The lift of our robot hangs on an upright lead screw. This part holds the screw's two lower bearings on the deck and keeps them in line with the guide rails.

Measure from the deck's top face and the screw's axis:

- Two angular-contact bearings, 12 x 28 x 8 mm, stand on each other on the deck, round a 23 mm hole.
- Above them the screw is 18 mm thick and turns.
- The deck is 5 mm thick, with M4 threads on a 21 mm radius at 0, 120 and 240 degrees. For 3 mm locating pins it has a reamed hole and a slot on the same radius, at 60 degrees either side of 0.
- The lift's mast straddles the place with an arch 56 mm wide and 28 mm high.

The screw can push down or pull up with 500 N.

Downward thrust goes straight into the deck, so this part has to resist only the upward pull and fix the axis. I turn it from 6061 bar as a cup that stands mouth down over both bearings. One chucking gives a true bore and shoulder.

The bore is 27.99 mm, a light press on the standing outer rings, and 16 mm deep for two bearings. A 4 mm lip closes the top. Its 23 mm opening bears on the outer ring only and clears the 18 mm screw by 2.5 mm. At 500 N the lip shears at 500 / (π x 28 x 4) = 1.4 MPa, and each of the three M4 screws takes 167 N.

Outside it is 52 mm across and 20 mm high, which passes under the arch. The 4.5 mm screw holes can't locate anything, so two 3 mm pins do. Their holes go right through, so that they can be reamed.

The part in build123d (millimetres):

```python
"""Thrust housing. Two 7001 bearings, held between its lip and the deck."""

import math
from build123d import *

NECK_LAMPS = (0, 120, 240)
CLEAR = {3: 3.4, 4: 4.5, 5: 5.5, 6: 6.6}
BEARING_6001 = (12, 28, 8)
BEARING_PRESS = 0.01
DOWEL_D = 3
HANGING = (Align.CENTER, Align.CENTER, Align.MAX)
HOUSING_D = 52
HOUSING_SCREW_R = 21
THRUST_H = 20


def sin(angle):
    return math.sin(math.radians(angle))


def cos(angle):
    return math.cos(math.radians(angle))


def tan(angle):
    return math.tan(math.radians(angle))


def polar(radius, angle):
    """The point at that angle from the front."""
    return radius * sin(angle), -radius * cos(angle)


def outline(corners):
    """The face inside these corners, each rounded or chamfered."""
    points, bends = [Vector(*c[:2]) for c in corners], []
    for before, at, after, corner in zip(points[-1:] + points, points, points[1:] + points[:1], corners):
        radius = corner[2] if len(corner) > 2 else 0
        u, v = (before - at).normalized(), (after - at).normalized()
        half = u.get_angle(v) / 2
        if radius > 0:
            bends.append((at + u * (radius / tan(half)), at + (u + v).normalized() * (radius / sin(half) - radius), at + v * (radius / tan(half))))
        else:
            bends += [(at - u * radius,), (at - v * radius,)]
    edges = []
    for bend, following in zip(bends, bends[1:] + bends[:1]):
        if len(bend) == 3:
            edges.append(Edge.make_three_point_arc(*bend))
        if (following[0] - bend[-1]).length > 1e-6:
            edges.append(Edge.make_line(bend[-1], following[0]))
    face = Face(Wire(edges))
    return face if face.normal_at().Z > 0 else -face


def turned(face):
    """That half section, (radius, height), revolved about z."""
    return Solid.revolve(Plane.XZ * face, 360, Axis.Z)


def circle_of(radius, angles):
    return [polar(radius, a) for a in angles]


def drill(places, d, depth=None):
    """Holes from these places along their -z, in the part that is being built; through, if no depth is given."""
    with Locations(*places):
        if depth:
            Cylinder(d / 2, depth, align=HANGING, mode=Mode.SUBTRACT)
        else:
            Hole(d / 2)


HOUSING_SCREWS = circle_of(HOUSING_SCREW_R, NECK_LAMPS)
THRUST_DOWELS = circle_of(HOUSING_SCREW_R, (-60, 60))

seat, deep = (BEARING_6001[1] - BEARING_PRESS) / 2, 2 * BEARING_6001[2]
with BuildPart() as housing:
    add(turned(outline([(seat, 0, -0.5), (HOUSING_D / 2, 0, -0.5), (HOUSING_D / 2, THRUST_H, -0.5), (11.5, THRUST_H, -0.5), (11.5, deep), (seat, deep)])))
    drill(HOUSING_SCREWS, CLEAR[4])
    drill(THRUST_DOWELS, DOWEL_D)

result = housing.part
```
